Eleven cables rise through the middle of the robot's waist, inside a hollow shaft that spins at up to 2,930 rpm. They must never touch it. This piece stands between them and turns with the turntable.

Heights are from the turntable's top face, on the waist axis. The turntable has a Ø27 bore down to -8 mm, and two M3 threads on a 37 mm circle in its top face. The spinning shaft has a Ø29 bore from -8.5 to -64 mm, and the pulley under it ends at -71 mm. Below that there is free room.

Two of the cables are 4.8 mm thick, one is 4 mm and eight are 3.5 mm. They twist ±175° as the waist turns, and are greased here. 200 a year.

The cables slide and twist against this piece all day, so it has to be smooth and kind to their sheaths. Acetal is, and a long flanged tube is a plain turning job.

The tube is 26.9 mm outside, which is 0.1 mm less than the turntable's bore. That bore centres it and leaves about 1 mm all round to the spinning shaft. The flange, screwed down flat, keeps it straight: in 8 mm of bore alone, its free end could lean by 0.9 mm. Its own bore is 23 mm. The cables' sections add up to 126 mm² of its 415 mm², so they have room to twist. The wall is just under 2 mm.

It reaches 75 mm down, 4 mm past the pulley, so no cable can touch a turning edge. Both mouths are rounded to 1 mm, because the cables bend over them. A small chamfer at the free end helps it into the bore. The flange is Ø45 and 2 mm thick, with two 3.4 mm holes on the 37 mm circle.

The part in OpenSCAD (millimetres):

```openscad
// J1 sleeve.

$fn = 96;
eps = 0.01;

od = 27;
bore = 23 / 2;
length = 75;
flange = 45;
pcd = 37;
clearance = 3.4;  // M3

SLEEVE_T = 2;  // of the flange
SLEEVE_PLAY = 0.1;  // in the link's bore
SLEEVE_LEAD = 0.3;  // at the free end
CABLE_EDGE = 1;  // radius of the edges that cables pass

r = (od - SLEEVE_PLAY) / 2;

function arc(centre, radius, start, end, steps = 24) =
    [for (k = [0:steps])
        let (a = start + (end - start) * k / steps)
        centre + radius * [cos(a), sin(a)]];

module profile() {
    polygon(concat(
        arc([bore + CABLE_EDGE, SLEEVE_T - CABLE_EDGE], CABLE_EDGE, 180, 90),
        [
            [flange / 2, SLEEVE_T],
            [flange / 2, 0],
            [r, 0],
            [r, SLEEVE_LEAD - length],
            [r - SLEEVE_LEAD, -length]
        ],
        arc([bore + CABLE_EDGE, CABLE_EDGE - length], CABLE_EDGE, 270, 180)
    ));
}

difference() {
    rotate_extrude() profile();

    for (a = [90, 270])
        rotate([0, 0, a])
            translate([pcd / 2, 0, -eps])
                cylinder(d = clearance, h = SLEEVE_T + 2 * eps);
}
```
